The fixed core of a drone's rotor motor: it holds the wound stator and both shaft bearings in line, and stands on the arm.

Heights are from the mounting face, about the shaft's axis.
- Mounting: four M6 screws from below on a 48 mm square, entering 14 mm. A spigot on the arm, 31.8 mm across and 2 mm high, enters the lower bearing's seat, centres the motor and keeps that bearing in.
- Stator: 84 mm bore, 22 mm high, underside at 18 mm.
- Bearings: two 6002 (15 x 32 x 9 mm), at 2.2 to 11.2 mm and 35 to 44 mm. A wave spring, 2 mm high when fitted, lies under the upper one.
- A spacer of 20 mm diameter turns between the bearings.
- The rotor turns above this part, from 48.5 mm up; its 20 mm hub reaches down to the upper bearing.
- Peak lift on the shaft 410 N; peak torque 25 N m.
- Open to rain and spray; the windings give off heat.
- 8,000 a year.

Stator and bearings must share one axis, so one piece carries them all. It is a cup with a central hub, die-cast in A380, which also leads heat down to the arm. Casting alone cannot hold the fits, so the foot, the stator seat and both bearing seats are turned.

The stator slides over an 83.94 mm wall, where it is bonded, and rests on a step at 18 mm. The lower bearing's seat is tight, at 31.98 mm, and ends in a shoulder at 11.2 mm. Lift pulls the bearing up against it. The upper seat is 32.02 mm, so that bearing can move on its spring as the motor warms.

Peak torque puts 25 / (4 × 0.034) = 184 N on each M6 screw. The bosses are joined to the outer wall, with four ribs between them. Their threads are blind, so water cannot reach the screws from the cup. Four 5 mm holes drain the cup at its floor.

The model, in CadQuery:

```python
"""Stator carrier."""

import math
import cadquery as cq

DRAFT = 1.5
MOTOR_BOLTS = [(x, y) for x in (-24, 24) for y in (-24, 24)]
BEARING = (15, 32, 9)                     # 6002
BEARING_Z, BEARING_FLOAT = (2.2, 35), 2   # the lower one takes the lift; a wave spring lies under the upper one
STATOR_BORE = 84
STATOR_Z = 18
STATOR_H = 22
CARRIER_D, CARRIER_TOP, CARRIER_FLOOR = 88, 47, 4
CARRIER_DRAIN, CARRIER_THREAD = (5, 6.4, 18), 15.5      # diameter, height, and angle from a rib; depth of the blind M6 threads


def cone(d, z0, z1, draft=DRAFT, at=(0, 0)):
    """A boss or core pin, d across at z0 and narrowing toward z1."""
    length = abs(z1 - z0)
    top = d / 2 - length * math.tan(math.radians(draft))
    way = cq.Vector(0, 0, math.copysign(1, z1 - z0))
    return cq.Workplane(obj=cq.Solid.makeCone(d / 2, top, length, cq.Vector(*at, z0), way))


def rib(x0, x1, width, height, turn):
    """A drafted rib on the floor, from x0 to x1 and turned about the axis."""
    return (
        cq.Workplane("XY", origin=((x0 + x1) / 2, 0, 3))
        .rect(x1 - x0, width)
        .extrude(height, taper=DRAFT)
        .rotate((0, 0, 0), (0, 0, 1), turn)
    )


def turned(profile):
    """Revolves a profile of (radius, length along the axis)."""
    return cq.Workplane("XZ").polyline(profile).close().revolve(360, (0, 0), (0, 1))


CARRIER_BOSS, SHOULDERS = CARRIER_THREAD + 7.5, (BEARING_Z[0] + BEARING[2], BEARING_Z[1] - BEARING_FLOAT)


def carrier_casting():
    """A cup for the stator round a hub for the bearings, with stock on its seats and its foot."""
    carrier = (
        cone(CARRIER_D + 1.4, -0.5, STATOR_Z + 0.4, 1)
        .union(cone(STATOR_BORE + 1.6, STATOR_Z, STATOR_Z + STATOR_H, 1))
        .cut(cone(STATOR_BORE - 6, STATOR_Z + STATOR_H + 1, CARRIER_FLOOR, 1))
        .union(cone(BEARING[1] + 9.5, 3, CARRIER_TOP, 1))
    )
    for at in MOTOR_BOLTS:
        carrier = carrier.union(cone(13, 3, CARRIER_BOSS, 2, at))
    for turn in range(0, 360, 90):
        # Each boss is joined fully to the wall, and a rib runs between each two
        carrier = carrier.union(rib(math.hypot(*MOTOR_BOLTS[0]) - 1.5, STATOR_BORE / 2 - 1, 11.6, CARRIER_BOSS - 3, turn + 45))
        carrier = carrier.union(rib(18, STATOR_BORE / 2 - 2, 3.6, 28, turn))
    for at in MOTOR_BOLTS:
        carrier = carrier.cut(cone(4.8, -1, CARRIER_THREAD, 1.5, at))
    return (
        carrier
        .cut(cone(BEARING[1] - 0.6, -1, SHOULDERS[0] - 0.4, 1))
        .cut(cone(BEARING[1] - 3, SHOULDERS[0] - 1, SHOULDERS[1] + 1, 1))
        .cut(cone(BEARING[1] - 0.6, CARRIER_TOP + 1, SHOULDERS[1] + 0.4, 1))
    )


FIXED_SEAT = [(BEARING[1] / 2 + 0.6, 0), (BEARING[1] / 2 - 0.01, 0.6), (BEARING[1] / 2 - 0.01, SHOULDERS[0])]
FLOATING_SEAT = [(BEARING[1] / 2 + 0.6, CARRIER_TOP), (BEARING[1] / 2 + 0.01, CARRIER_TOP - 0.6), (BEARING[1] / 2 + 0.01, SHOULDERS[1])]
STATOR_SEAT = [(STATOR_BORE / 2 - 0.63, STATOR_Z + STATOR_H), (STATOR_BORE / 2 - 0.03, STATOR_Z + STATOR_H - 0.6), (STATOR_BORE / 2 - 0.03, STATOR_Z)]


def carrier_bores():
    """Four blind threads, and a drain at the floor of each room between the ribs."""
    # M6, drilled three pitches deeper than it is tapped, with the point of the drill beyond
    full = CARRIER_THREAD + 3.3
    thread = turned([(0, -0.5), (3, -0.5), (3, CARRIER_THREAD), (2.5, CARRIER_THREAD), (2.5, full), (0, full + 1.5)])
    bores = [thread.translate((x, y, 0)) for x, y in MOTOR_BOLTS]

    d, z, first = CARRIER_DRAIN
    r = CARRIER_D / 2 + 1
    drain = (
        cq.Workplane("XY", origin=(0, 0, z))
        .polyline([(r + 0.5, 0), (r + 0.5, d / 2), (r - 10 + 0.3 * d, d / 2), (r - 10, 0)])
        .close()
        .revolve(360, (0, 0), (1, 0))
    )
    return bores + [drain.rotate((0, 0, 0), (0, 0, 1), first + turn) for turn in range(0, 360, 90)]


def make_stator_carrier():
    carrier = (
        carrier_casting()
        .cut(turned([(0, -2), (60, -2), (60, 0), *FIXED_SEAT, (0, SHOULDERS[0])]))
        .cut(turned([(0, CARRIER_TOP), *FLOATING_SEAT, (0, SHOULDERS[1])]))
        .cut(turned([*STATOR_SEAT, (60, STATOR_Z), (60, 50), (STATOR_SEAT[0][0], 50)]))
    )
    for bore in carrier_bores():
        carrier = carrier.cut(bore)
    return carrier


result = make_stator_carrier()
```
